A delivery robot charges itself by backing onto two sprung pins, and each pin needs a metal face to press on; 6,000 faces a year. Measure from the pin's nominal point. The pin's tip is 5 mm across and may land up to 12 mm to either side and 5 mm above or below. It carries 4 A for several hours a day. The face is fixed to a flat insulating bar, 20 mm high, which has 3 mm screw holes at 11 mm to each side. A 7 mm hole through the bar at the centre leaves room for a stud that takes the current to the cable behind. The neighbouring pin is 56 mm away. The robot works indoors, but floors get mopped.

The pin's scatter sets the size: 12 + 2.5 mm sideways and 5 + 2.5 mm in height must stay on metal, so the plate is 36 × 16 mm. That leaves 20 mm of bare bar between the two poles. I blank it from 3 mm copper, since 6,000 a year justify a die. Nickel plating keeps the face from tarnishing in damp air and under the pin's rubbing. Three 3.4 mm holes lie in a row, countersunk to 6.8 mm so that no screw head stands proud wherever the pin lands, and 3 mm of thickness is enough to sink them. The outer two hold the plate to the bar. The middle one takes a screw that serves as the cable's stud, so the current joint clamps copper and doesn't depend on plastic. At its nominal point, though, the pin's 5 mm tip lands wholly on that screw's head, 6.7 mm across, and at 11 mm to either side on an outer one, where the plate's nickel doesn't help. All three are therefore nickel-plated ISO 10642 M3 screws: a plain or blackened steel head would rust over mopped floors and spoil the contact.

CAD program (CadQuery, mm):

```python
"""Dock contact. The origin is in the back face, 3 mm behind the pin's nominal point; the pin presses on the face at z = 3, and y is up."""

import cadquery as cq

SHEET = 3

CONTACT_HOLES = [(-11, 0), (11, 0)]
SINK_D = 6.8  # for ISO 10642 M3, nickel-plated, since the pin lands on the heads too

contact = (
    cq.Workplane("XY")
    .box(36, 16, SHEET, centered=(True, True, False))
    .edges("|Z")
    .fillet(3)
    .faces(">Z")
    .workplane(origin=(0, 0, SHEET))
    .pushPoints([(0, 0), *CONTACT_HOLES])
    .cskHole(3.4, SINK_D, 90)
)

result = contact
```
